- Drives a vacuum pump's orbiting scroll round a 5 mm radius at 1,425 rpm with 5 Nm.
- Datum: scroll mid-plane on the shaft axis; z towards the motor.
- Scroll, centred 5 mm off axis: two needle bearings without inner rings, bore 35, width 20, at z ±17.5; 35 mm lip seals at ±28 to ±35.
- Housing: 6204 ball bearing, bore 20, z 56 to 70; 28 mm lip seal, z 43 to 50; 22 mm lip seal, z −41 to −48; 22 mm needle bearing without inner ring, z −52 to −68.
- Keyed parts, bore 19, key 6 mm: identical counterweights at ±77 to ±89 (187 N each), fans to ±91, coupling hub z 91 to 109, spacers z 70 to 77, −91 to −98. The weights' heavy sides lie opposite their keyways.
- The scroll must slide off rearwards while the shaft stays in.
- Dry seals, 8,000 hours.
- 1,000 a year.

Needles and dry seal lips run straight on this shaft, so its surface must be hard and smooth. I turn it from 16MnCr5, mill the keyways, case-harden it and grind the journals.

The 35 mm eccentric is 79 mm long and carries both hub bearings and seals. Behind it the 22 mm journal lies wholly inside the eccentric's outline (11 mm against 17.5 − 5 = 12.5), so the scroll slides off rearwards. In front, the 28 mm land stands 1.5 mm proud of that outline, and a 2 mm relief lets the grinding wheel run out.

Gas pushes with 5 Nm / 5 mm = 1,000 N. The rear bearing's 512 N × 20.5 mm and the counterweight's 187 N × 43.5 mm, at right angles, give the 22 mm journal 13 MPa.

Both keyways point along the throw, so identical counterweights sit opposite it. The land's end cone leaves a 25.6 mm shoulder for the ball bearing. M6 threads in both ends clamp the keyed parts.

The part in build123d (millimetres):

```python
"""Crankshaft."""

from math import copysign, hypot
from build123d import *

CUT = Mode.SUBTRACT
THREAD_PITCH = {4: 0.7, 5: 0.8, 6: 1, 8: 1.25}
THREAD_L = {4: 11, 5: 11, 6: 17, 8: 17}
THROW = 5
HUB_TOP = 70
ECCENTRIC_D = 35
ECCENTRIC_END = 39.5
HUB_BEARING_OD = 42
LAND_D = 28
JOURNAL_D = 22
END_D = 19
SEAT_FIT = 20.005
MAIN_L = 14
SPACER_L = 7
WEIGHT_T = 12
FAN_T = 2
HUB_L = 18
KEY_W = 6
KEY_FLOOR = 6
WEIGHT_Z = HUB_TOP + SPACER_L
FAN_Z = WEIGHT_Z + WEIGHT_T
HUB_Z = FAN_Z + FAN_T
DRIVE_END, FREE_END = HUB_Z + HUB_L - 1, -(HUB_Z + SPACER_L - 1)
KEYS = [(91.5, 28), (-86.5, 14)]


def profile(outline, plane=Plane.XY):
    with BuildSketch(plane) as sketch:
        with BuildLine():
            for a, b in zip(outline, [*outline[1:], outline[0]]):
                if len(b) == 3:
                    RadiusArc(a[:2], b[:2], -b[2])
                elif hypot(b[0] - a[0], b[1] - a[1]) > 1e-6:
                    Line(a[:2], b)
        make_face()
    return sketch.sketch


def turned(outline):
    with BuildPart() as part:
        revolve(profile(outline, Plane.XZ), Axis.Z)
    return part.part


def rod(d, z0, z1, places=((0, 0),), mode=Mode.ADD, on=Location()):
    with Locations(*[on * Pos(x, y, (z0 + z1) / 2) for x, y in places]):
        Cylinder(d / 2, abs(z1 - z0), mode=mode)


def hole(d, z0, z1, places=((0, 0),), on=Location()):
    rod(d, z0, z1, places, CUT, on)


def tapped(d, z0, z1, places=((0, 0),), on=Location()):
    """A blind thread, drilled two pitches deeper."""
    hole(d, z0, z1, places, on)
    hole(round(d - THREAD_PITCH[d], 1), z0, z1 + 2 * THREAD_PITCH[d] * (1 if z1 > z0 else -1), places, on)


def sleeve(bore, outside, z0, z1):
    return turned([(bore / 2, z0), (outside / 2, z0), (outside / 2, z1), (bore / 2, z1)])


END_FIT, RUN_OUT = END_D - 0.02, 2


def shaft_steps(start, steps):
    """(r, z) along steps (diameter, end, lead) that fall away from start, each ending in a cone of 22 degrees."""
    points = []
    for d, end, lead in steps:
        points += [(d / 2, start), (d / 2, end - copysign(2.5 * lead, end - start)), (d / 2 - lead, end)]
        start = end
    return points


def stepped(start, steps):
    return turned([(0, start), *shaft_steps(start, steps), (0, steps[-1][1])])


ECCENTRIC_STEPS = [(ECCENTRIC_D, -ECCENTRIC_END, 1.4)]
DRIVE_STEPS = [(LAND_D, HUB_TOP - MAIN_L, 1.2), (SEAT_FIT, HUB_TOP - 0.5, (SEAT_FIT - END_FIT) / 2), (END_FIT, DRIVE_END, 0.5)]  # the 6204 abuts on 25.6
FREE_STEPS = [(JOURNAL_D, -WEIGHT_Z, 0.5), (END_FIT, FREE_END, 0.5)]  # the seal goes on over a fitting sleeve

with BuildPart() as shaft:
    add([Pos(THROW, 0) * stepped(ECCENTRIC_END, ECCENTRIC_STEPS), stepped(ECCENTRIC_END, DRIVE_STEPS), stepped(-ECCENTRIC_END, FREE_STEPS)])
    add(Pos(THROW, 0) * sleeve(ECCENTRIC_D, HUB_BEARING_OD, ECCENTRIC_END, ECCENTRIC_END + RUN_OUT), mode=CUT)  # the grinding wheel's run-out
    with BuildSketch(Plane.YZ.offset(KEY_FLOOR)):
        for z, length in KEYS:
            with Locations((0, z)):
                SlotOverall(length, KEY_W, rotation=90)
    extrude(amount=KEY_W, mode=CUT)
    tapped(6, DRIVE_END, DRIVE_END - THREAD_L[6])
    tapped(6, FREE_END, FREE_END + THREAD_L[6])

result = shaft.part
```
